- Sits loose on the floor of a soap pump's barrel, which is 14.36 mm across there. Datum: that floor.
- Centres the return spring: 11.6 mm outside, 9.6 mm inside, pushing down with 14 to 26 N. The piston's face for the spring comes down to 18.5 mm, and the boss inside the spring to 13.5 mm.
- Stops the hollow stem at 9 mm. Its foot is a ring, 4.5 mm inside and 6.4 mm outside, and lands with up to 150 N.
- Keeps a 5 mm inlet ball over its seat. The shut ball's centre lies 1 mm below the floor, and it may lift 2 mm.
- Soap must pass the lifted ball and go on up the middle; keep at least 5 mm² open.
- Immersed in washing-up liquid.
- Quantity: 200,000 a year, one to a pump.

Three jobs meet here, and one PP moulding does them all. A 14.16 mm flange, 1.5 mm thick, stands on the floor, and the spring holds it down, so it needs no fastening. A 9.2 mm post centres the spring with 0.2 mm a side.

The post is hollow, with a 1.5 mm roof at 9 mm where the stem lands. At 150 N the roof's edge, about 32 mm², sees under 5 MPa in shear. A 4.4 mm hole in the roof lets soap through.

Inside, four ribs leave 5.6 mm for the 5 mm ball, and soap passes between them. A plain hole would be plugged by the risen ball, so a 1.2 mm bridge crosses it and reaches down to 3.5 mm, where the ball's top arrives after 2 mm of lift. About 10 mm² stays open beside it. Ribs and bridge are straight slots in the core.

CAD program (OpenSCAD, mm):

```openscad
/*
Spring guide. The spring holds it on the cylinder's floor. Its roof stops the stem, and backs it while the head is pressed on.
*/

$fn = 96;

DRAFT = 0.5;
PLAY = 0.2;  // running and slip fits, on the diameter
EDGE = 0.4;  // lead-in chamfers
COLUMN_H = 58;
BORE = 14.6;
BORE_L = 25;
BARREL_L = 44.5;
LIP_T = 1.5;
RIM_H = 6.5;
BUSH_L = 14;
STEM_BORE = 4;
GUIDE_D = 9.2;
GUIDE_BORE = 7;
GUIDE_H = 9;
GUIDE_T = 1.5;
BRIDGE_W = 1.2;
INLET_BALL = 5;
INLET_SUNK = 1;
LIFT = 2;
BALL_PLAY = 0.3;
RIB_W = 1;

// How far a drafted wall moves over this length.
function lean(length, angle = DRAFT) = length * tan(angle);

STOP_Z = COLUMN_H + RIM_H + LIP_T - BUSH_L;  // underside of the cylinder cap's bush, the upper stop
FLOOR_Z = COLUMN_H - BARREL_L;
FLOOR_R = BORE / 2 - lean(STOP_Z - BORE_L - FLOOR_Z);

bridge = INLET_BALL / 2 + LIFT - INLET_SUNK;
roof = GUIDE_H - GUIDE_T;
flange = FLOOR_R - PLAY / 2;
post = GUIDE_D / 2;
cage = GUIDE_BORE / 2;

// A block that hangs down from z = 0 and narrows by the draft on all four sides
module drafted_block(size, h) {
    mirror([0, 0, 1])
        linear_extrude(height = h, scale = [1 - 2 * lean(h) / size.x, 1 - 2 * lean(h) / size.y])
            square(size, center = true);
}

module guide() {
    rotate_extrude()
        polygon([
            [cage, 0],
            [flange, 0],
            [flange, GUIDE_T],
            [post, GUIDE_T],
            [post - lean(roof), GUIDE_H - EDGE],
            [post - EDGE, GUIDE_H],
            [STEM_BORE / 2 + EDGE / 2, GUIDE_H],
            [STEM_BORE / 2 + EDGE, roof],
            [cage - lean(roof), roof]
        ]);
}

// Four ribs guide the inlet ball, and a bridge stops it
module ribs() {
    for (a = [45 : 90 : 315])
        rotate([0, 0, a])
            translate([INLET_BALL / 2 + BALL_PLAY + 1.5 * RIB_W / 2, 0, roof])
                drafted_block([1.5 * RIB_W, RIB_W], roof);
}

module ball_stop() {
    translate([0, 0, GUIDE_H])
        drafted_block([GUIDE_BORE + EDGE, BRIDGE_W], GUIDE_H - bridge);
}

union() {
    guide();
    ribs();
    ball_stop();
}
```
